Spilled samples and ethanol must not reach the heater under a shaker's warm platform. This part closes the gap round it. Positions in mm from the platform's centre.
- The platform, 216 x 150, lies 5 above the floor of a tray that measures 218 x 152 inside.
- Four spacers, 8 in diameter, set that gap at (±103, ±69.5). They must seat directly on the tray.
- The heater mat is stuck under the platform: 196 x 130, corner radius 18.
- M3 screws through the spacers pull the platform down.
- The platform runs at up to 50 °C, the heater somewhat hotter.
- Tray and platform orbit together, so nothing rubs here.
- The platform is lifted off for service and put back.
- Needed: 2,000 a year.

A soft frame that is thicker than the gap seals without any accurate part. It is closed-cell EPDM sponge, which does not soak up liquid, cut with a steel-rule die and self-adhesive, so it stays in the tray when the platform comes off.

It is 7 mm thick and is squeezed to 5 mm, or 29%. The spacers stop the platform, so the sponge does not decide its height.

The outline is 217 x 151 mm, 0.5 mm inside the tray's walls. The opening is 198 x 132 mm and leaves 1 mm round the heater, so the long and short sides are 9.5 mm wide. Each corner is notched to pass 0.5 mm clear of its spacer, which therefore stands outside the sealed space, and its screw hole with it. The opening's 19 mm corner radius keeps about 8.7 mm of sponge between notch and heater.

The part in build123d (millimetres):

```python
"""Platform seal. A frame that fills the tray round the heater; the spacers stand outside it, in its corners."""

from build123d import *

def both(*points): return [(side * x, *rest) for x, *rest in points for side in (-1, 1)]


PLATFORM_L, PLATFORM_W, CORNERS = 216, 150, both((103, -69.5), (103, 69.5))
SEAL_T, SPACER_D = 7, 8  # closed-cell sponge round the heater, squeezed to the spacers' length
MAT_L = 196
MAT_W = 130
MAT_R = 18

with BuildPart() as seal:
    with BuildSketch() as flat:
        Rectangle(PLATFORM_L + 1, PLATFORM_W + 1)
        with GridLocations(2 * CORNERS[-1][0] + SPACER_D, 2 * CORNERS[-1][1] + SPACER_D, 2, 2):
            RectangleRounded(2 * SPACER_D + 1, 2 * SPACER_D + 1, SPACER_D / 2 + 0.5, mode=Mode.SUBTRACT)
        fillet(flat.vertices().filter_by(lambda v: abs(v.X) > PLATFORM_L / 2 or abs(v.Y) > PLATFORM_W / 2), 2)
        RectangleRounded(MAT_L + 2, MAT_W + 2, MAT_R + 1, mode=Mode.SUBTRACT)
    extrude(amount=SEAL_T)

result = seal.part
```
